Rail-mounted devices of a switch panel, about 6 kg with wiring by estimate, are carried by this part, which earths their rails and hangs on four M8 studs at (±261, ±163) from its middle, 12 mm clear of the box's back. Three rails fix at x -262.5, -162.5 and -62.5 on y 41, at x 6, 106 and 206 on y 21, and at x -202, -102 and -2 on y -145; the ducts at x -244, 0 and 244 on y 130, at x -243.5, -19.5 and 204.5 on y -75, and at (-27, 85) and (-27, -30); the neutral bars' feet at x 248.5 on y 61, 40, -46 and -67. It enters through an opening 558 x 358 mm into a space 597 x 397 mm, must let a socket reach the box's wall bolts at (±280, ±180), and is made 500 times a year.

One flat sheet does the whole job: 1.5 mm galvanised DX51D, laser-cut, with nothing to bend or weld. The zinc stays bare, so rails and studs make earth contact through their screws and nuts, with no paint to cut through.

At 550 mm wide it passes the opening with 4 mm a side. At 366 mm it is 8 mm taller than the opening, so it goes in tilted. It weighs 0.55 x 0.366 x 0.0015 x 7850 = 2.4 kg.

The 21 fixing points are 3.3 mm pilots for 4.2 mm tapping screws. These cut their own thread, so nobody has to hold nuts behind the plate, and the 12 mm gap takes their points. The stud holes are 10 mm, which allows for studs slightly out of place. Notched corners keep 13 mm clear round each wall bolt's axis; a square corner would come to 5 mm and block the socket. Eight more holes of 8.5 mm lie near the corners.

The part in OpenSCAD (millimetres):

```openscad
// Mounting plate.

$fn = 96;

PLATE_W = 550;
PLATE_H = 366;
PLATE_T = 1.5;
PLATE_NOTCH = [for (p = [[0, 17], [7, 10], [29, 10], [29, 3], [32, 0]]) [PLATE_W / 2 - p[0], PLATE_H / 2 - p[1]]];
STUD_X = 261;
STUD_Y = 163;
PLATE_HOLES = [[237, 163], [262, 137]];
PLATE_HOLE = 8.5;
PILOT = 3.3;  // for tapping screws ST4.2
RAIL_SCREWS = [-100, 0, 100];
CONTACTOR_Y = 41;
CONTROL_Y = 21;
TERMINAL_Y = -145;
RAILS = [[-162.5, CONTACTOR_Y], [106, CONTROL_Y], [-102, TERMINAL_Y]];
// Ducts: x, y, length, turn
TOP_DUCT = [0, 130, 538, 0];
LOW_DUCT = [-19.5, -75, 498, 0];
RISER = [-27, 27.5, 165, 90];
BAR_X = 263;
BAR_Y = [50.5, -56.5];
BAR_FEET = [10.5, -10.5];
BAR_FOOT_SCREW = -14.5;
SIDES = [1, -1];

function reversed(points) = [for (i = [len(points) - 1 : -1 : 0]) points[i]];

// A line of points, carried on by its mirror image in the upright axis.
function mirrored(half) = concat(half, [for (p = reversed(half)) [-p[0], p[1]]]);

function corners(x, y) = [for (b = SIDES, a = SIDES) [a * x, b * y]];

function duct_screws(length) =
    let (reach = length / 2 - 25)
    length > 200 ? [-reach, 0, reach] : [-reach, reach];

RAIL_FIXINGS = [for (rail = RAILS, step = RAIL_SCREWS) [rail[0] + step, rail[1]]];
DUCT_FIXINGS = [
    for (d = [TOP_DUCT, LOW_DUCT, RISER])
        for (step = duct_screws(d[2]))
            d[3] != 0 ? [d[0], d[1] + step] : [d[0] + step, d[1]]
];
FOOT_FIXINGS = [for (y = BAR_Y, step = BAR_FEET) [BAR_X + BAR_FOOT_SCREW, y + step]];

module discs(d, points) {
    for (at = points)
        translate(at) circle(d = d);
}

module mounting_plate() {
    translate([0, 0, -PLATE_T])
        linear_extrude(height = PLATE_T)
            difference() {
                polygon(mirrored(concat([for (p = reversed(PLATE_NOTCH)) [p[0], -p[1]]], PLATE_NOTCH)));
                discs(10, corners(STUD_X, STUD_Y));
                for (hole = PLATE_HOLES)
                    discs(PLATE_HOLE, corners(hole[0], hole[1]));
                discs(PILOT, concat(RAIL_FIXINGS, DUCT_FIXINGS, FOOT_FIXINGS));
            }
}

mounting_plate();
```
